Body of a turning card dealer. Datum: centre of its underside, x forward, z up, mm.

- Cards: 52, each 88.9 x 63.5 x 0.3, lifted out from above; the lowest lies at z 103.25 and leaves forward.
- Deck floor: underside z 98, M3 screws at x -8 and 20, y ±28; 50 N down at x -43; rear corners open below.
- Wheel: 64.6 across, 21 wide, axis at x 39.5, z 71, in 7 mm bushes; its 16 mm collar, with a set screw, reaches y 18.
- Gear motor: 22.5 high, face at y 59, M3 screws at x 19, z 62.25 and 79.75; 0.08 N m.
- Card gate above the exit: 24 wide, 2.4 thick, z 103.75 to 136.75, adjustable by 1; M2.5 screws at y -4, z 119.75 and 129.75, driven from the rear. Its rubber lip, 14 wide, swings out 2 in front of it.
- Plate below: M3 screws at x ±41.5, y ±29.
- Webcam on the plate, looking up at the lowest card's rear corners: screws at x -40 and -12, y ±14, driven from above.
- Lamp nose 22 x 16, front, z 16.
- Rear: switch 19.2 x 13, fuse holder, two leads.
- Boards: flat -y wall; one more, 43 wide and 21 high, on the rear wall at y 9, z 62.

Two yearly.

One print replaces a frame with many brackets, which suits two a year. It is PETG, printed upright, with supports under the motor's ledges, in the card slot and under the roof of the collar's notch, which overhangs 7.5 mm beside the wheel window.

The outside is 105 x 80 x 142 mm with 7 mm walls, which leaves a 91 x 66 pocket round the cards. In front the wall's thickness is needed: the gate's recess takes 2.4 mm and the holes for its inserts 3.2. A notch in the rear wall admits a finger to the deck and a driver to the gate's screws.

The front has a 6.4 mm high exit slot above a 24 mm wide wheel window. A side notch clears the collar and admits the key for its set screw. Both bush seats are reamed in one jig after printing, so the axle runs freely.

The motor bolts to a block between two ledges, and a third screw clamps it onto the lower one. Sloped shelves carry the deck floor without support. The rear wall is thinned to 1.5 mm where switch, fuse holder and grommets snap in.

CAD program (CadQuery, mm):

```python
"""Tower."""

import math

import cadquery as cq

SLIDE = 0.3
INSERT_WALL = 0.5
LEAD_IN = 0.4
TOWER_L, TOWER_W, TOWER_H, TOWER_R, WALL = 105, 80, 142, 5, 7
FACE_X, FACE_Y = TOWER_L / 2, TOWER_W / 2
INNER_X, INNER_Y = FACE_X - WALL, FACE_Y - WALL
NOTCH_Y = (-23, 0)
SILL_H, LINTEL_H = 98, 104.4
WINDOW_W, WINDOW_H = 24, 37.6
COLLAR_ROOM = 1.5  # round the wheel's collar, in a notch at the window's far side
CORNER, CORNER_H = 9, 12  # screw blocks in the lower corners
TOWER_BOLTS = [(x * (INNER_X - 4), y * (INNER_Y - 4)) for x in (-1, 1) for y in (-1, 1)]
SHELF_X, SHELF_W, SHELF_T = (-14, 26), 9.5, 4  # shelves under the deck floor
FLOOR_BOLTS = [(x, y) for x in (-8, 20) for y in (-28, 28)]
PANEL_T, PANEL_H = 1.5, 34  # thin seats in the rear wall
SWITCH_Y, FUSE_Y = 23.5, -23.5  # a driver passes them to the webcam's screws
SWITCH_CUT, FUSE_HOLE, GROMMET_HOLE = (19.3, 13), 12.2, 12  # for a 21 x 15 rocker switch, a 5 x 20 fuse holder and a 12 x 8 grommet
GROMMETS = [(0, PANEL_H), (FUSE_Y, 56)]  # y and height: one for the webcam's lead, one for the battery's
GUIDE_Y, GUIDE_H = 26, 90  # two eyes for the leads on the rear wall
AXLE_X, AXLE_H = 39.5, 71
BUSH_D = 7
BUSH_YS = (-INNER_Y, FACE_Y)  # the faces on which their flanges lie
COLLAR_D, COLLAR_L = 16, 8  # on the wheel's far side
TYRE_D = 61
TYRE_W = 20
BAND_T = 0.6
BANDS = ((-9.5, 9), (-8.5, 6.5), (-6.5, 4.5))  # edges of each band, from the tyre outward
COLLAR_END = TYRE_W / 2 + COLLAR_L
MOTOR_Y = 59  # TT gear motor: its face toward the wheel
MOTOR_W = 22.5
MOTOR_HOLES = [(-20.5, y) for y in (-8.75, 8.75)]
LEDGE_X, MOTOR_BLOCK_X = 12, 28
UPPER_LEDGE_Y, UPPER_LEDGE_H = 70, (84, 91)
LOWER_LEDGE_Y, LOWER_LEDGE_H = 65.5, (57.2, AXLE_H - MOTOR_W / 2)
LEDGE_EDGE, LEDGE_BLEND = 1.5, 2
CLAMP_AT = (38, 63)
CROWN_H = AXLE_H + TYRE_D / 2 + len(BANDS) * BAND_T
CARD_H = CROWN_H - 0.05  # deck and weight dent the bands
FLOOR_T = 4
GATE_GAP = 0.5  # from the lowest card's underside to the gate's hard feet: more than one card, less than two
GATE_W, GATE_T, GATE_TALL, GATE_TRAVEL = 24, 2.4, 33, 2
GATE_BOLT_Y, GATE_BOLT_HS = -4, (16, 26)  # in line with the rear notch
GATE_H = CARD_H + GATE_GAP
LIP_W = 14
LIP_FREE = 4.8
LIP_SWING = 2
LAMP_H = 16
LAMP_NOSE = (22, 16)


def block(xs, ys, zs):
    """A box between the given limits."""
    return cq.Workplane("XY", origin=(xs[0], ys[0], zs[0])).box(
        xs[1] - xs[0], ys[1] - ys[0], zs[1] - zs[0], centered=False
    )


def insert_holes(plane, points, d, depth):
    """Seats of heat-set inserts, down from the given points of a workplane."""
    return plane.pushPoints(points).circle(d / 2 + INSERT_WALL).extrude(-depth)


def motor_ledge(reach, heights, corner, edge):
    return (
        block((LEDGE_X, FACE_X), (INNER_Y, reach), heights)
        .edges("|Z and >Y")
        .fillet(corner)
        .faces(">Z")
        .edges("not <Y")
        .fillet(edge)
    )


tower = (
    cq.Workplane("XY")
    .rect(TOWER_L, TOWER_W)
    .extrude(TOWER_H)
    .edges("|Z and <Y")
    .fillet(TOWER_R)  # the motor's side stays square
    .cut(block((-INNER_X, INNER_X), (-INNER_Y, INNER_Y), (0, TOWER_H)))
    .cut(block((-FACE_X, -INNER_X), NOTCH_Y, (SILL_H + FLOOR_T, TOWER_H)))
    .faces(">Z")
    .edges()
    .fillet(1)
)

# ledges and seat of the gear motor
blend_mid = LEDGE_BLEND * (1 - math.sqrt(0.5))
blend = (  # blend at its root
    cq.Workplane("YZ", origin=(LEDGE_X + LEDGE_EDGE, FACE_Y, UPPER_LEDGE_H[1]))
    .lineTo(LEDGE_BLEND, 0)
    .threePointArc((blend_mid, blend_mid), (0, LEDGE_BLEND))
    .close()
    .extrude(FACE_X - LEDGE_X - 2 * LEDGE_EDGE)
)
tower = (
    tower.union(motor_ledge(UPPER_LEDGE_Y, UPPER_LEDGE_H, TOWER_R, LEDGE_EDGE))
    .union(blend)
    .union(motor_ledge(LOWER_LEDGE_Y, LOWER_LEDGE_H, 2, 1))
    .union(block((LEDGE_X, MOTOR_BLOCK_X), (FACE_Y, MOTOR_Y), (LOWER_LEDGE_H[0], UPPER_LEDGE_H[0] + 3)))
)
motor_seats = insert_holes(  # for the TT gear motor's two holes
    cq.Workplane("ZX", origin=(AXLE_X, MOTOR_Y, AXLE_H)), [(z, x) for x, z in MOTOR_HOLES], 3, 8
)
clamp_seat = insert_holes(
    cq.Workplane("XY", origin=(0, 0, UPPER_LEDGE_H[1])), [CLAMP_AT], 3, UPPER_LEDGE_H[1] - UPPER_LEDGE_H[0]
)
tower = tower.cut(motor_seats).cut(clamp_seat)

# card slot, wheel window and the seats of the bushes
tower = (
    tower.cut(block((INNER_X, FACE_X), (-INNER_Y, INNER_Y), (SILL_H, LINTEL_H)))
    .cut(block((INNER_X, FACE_X), (-WINDOW_W / 2, WINDOW_W / 2), (WINDOW_H, SILL_H)))
    .edges("|Y")
    .edges(cq.selectors.BoxSelector((FACE_X - 0.1, -INNER_Y, SILL_H - 0.1), (FACE_X + 0.1, INNER_Y, SILL_H + 0.1)))
    .fillet(0.8)
)
reach = COLLAR_D / 2 + COLLAR_ROOM
tower = tower.cut(block((INNER_X, FACE_X), (0, COLLAR_END + COLLAR_ROOM), (AXLE_H - reach, AXLE_H + reach)))  # the collar passes here, and the key for its set screw
tower = tower.cut(
    cq.Workplane("XZ", origin=(AXLE_X, 0, AXLE_H)).circle(BUSH_D / 2).extrude(TOWER_W / 2, both=True)
)
for y in BUSH_YS:
    tower = tower.cut(
        cq.Workplane(
            obj=cq.Solid.makeCone(
                BUSH_D / 2 + LEAD_IN, BUSH_D / 2, LEAD_IN, cq.Vector(AXLE_X, y, AXLE_H), cq.Vector(0, -1, 0)
            )
        )
    )

# recess of the gate, and room for its lip to swing
tower = tower.cut(
    block(
        (INNER_X, INNER_X + GATE_T),
        (-(GATE_W + SLIDE) / 2, (GATE_W + SLIDE) / 2),
        (LINTEL_H, GATE_H + GATE_TALL + GATE_TRAVEL / 2),
    )
)
lip_room = (
    cq.Workplane("XZ", origin=(INNER_X + GATE_T, 0, LINTEL_H))
    .polyline([(0, 0), (LIP_SWING, 0), (0, LIP_FREE)])
    .close()
    .extrude(LIP_W / 2 + 1, both=True)
)
gate_seats = insert_holes(
    cq.Workplane("ZY", origin=(INNER_X + GATE_T, GATE_BOLT_Y, GATE_H)), [(z, 0) for z in GATE_BOLT_HS], 2.5, 3.2
)
tower = tower.cut(lip_room).cut(gate_seats)

# shelves of the deck floor
shelf = (
    cq.Workplane("YZ", origin=(SHELF_X[0], 0, 0))
    .polyline([
        (INNER_Y, SILL_H),
        (INNER_Y - SHELF_W, SILL_H),
        (INNER_Y - SHELF_W, SILL_H - SHELF_T),
        (INNER_Y, SILL_H - SHELF_T - 1.5 * SHELF_W),
    ])
    .close()
    .extrude(SHELF_X[1] - SHELF_X[0])
)
tower = (
    tower.union(shelf)
    .union(shelf.mirror("XZ"))
    .cut(insert_holes(cq.Workplane("XY", origin=(0, 0, SILL_H)), FLOOR_BOLTS, 3, 5.6))
)

# screw blocks over the base plate
corners = (
    cq.Workplane("XY")
    .rarray(2 * INNER_X - CORNER, 2 * INNER_Y - CORNER, 2, 2)
    .rect(CORNER, CORNER)
    .extrude(CORNER_H)
)
tower = tower.union(corners).cut(insert_holes(cq.Workplane("YX"), [(y, x) for x, y in TOWER_BOLTS], 3, 9.6))

# the lamp shines in here
tower = tower.cut(
    cq.Workplane("YZ", origin=(INNER_X, 0, LAMP_H))
    .rect(LAMP_NOSE[0] + 0.3, LAMP_NOSE[1] + 0.3)
    .extrude(WALL)
    .edges("|X")
    .fillet(3)
)

# rear wall: switch, fuse holder and grommets in thin seats, and the eyes for the leads
seats = (
    cq.Workplane("YZ", origin=(-FACE_X + PANEL_T, 0, 0))
    .pushPoints([(SWITCH_Y, PANEL_H)])
    .rect(SWITCH_CUT[1] + 4, SWITCH_CUT[0] + 6)
    .extrude(WALL - PANEL_T)
)
round_seats = (
    cq.Workplane("YZ", origin=(-FACE_X + PANEL_T, 0, 0))
    .pushPoints(GROMMETS + [(FUSE_Y, PANEL_H)])
    .circle(9)
    .extrude(WALL - PANEL_T)
)
roof = (  # sloping roof over the switch
    cq.Workplane("XZ", origin=(-INNER_X, SWITCH_Y, PANEL_H + SWITCH_CUT[0] / 2 + 3))
    .polyline([(0, 0), (0, WALL), (PANEL_T - WALL, 0)])
    .close()
    .extrude(SWITCH_CUT[1] / 2 + 2, both=True)
)
openings = (
    cq.Workplane("YZ", origin=(-FACE_X, 0, 0))
    .pushPoints([(SWITCH_Y, PANEL_H)])
    .rect(SWITCH_CUT[1], SWITCH_CUT[0])
    .pushPoints([(FUSE_Y, PANEL_H)])
    .circle(FUSE_HOLE / 2)
    .pushPoints(GROMMETS)
    .circle(GROMMET_HOLE / 2)
    .extrude(PANEL_T)
)
tower = tower.cut(seats).cut(round_seats).cut(roof).cut(openings)
for y in (-GUIDE_Y, GUIDE_Y):
    tower = tower.union(
        cq.Workplane("XZ", origin=(-FACE_X, y, GUIDE_H))
        .polyline([(0, 6), (-7, 6), (-7, -4), (0, -12)])
        .close()
        .moveTo(-2.6, 0)
        .slot2D(7.6, 3.6, 90)
        .extrude(3, both=True)
    )

result = tower
```
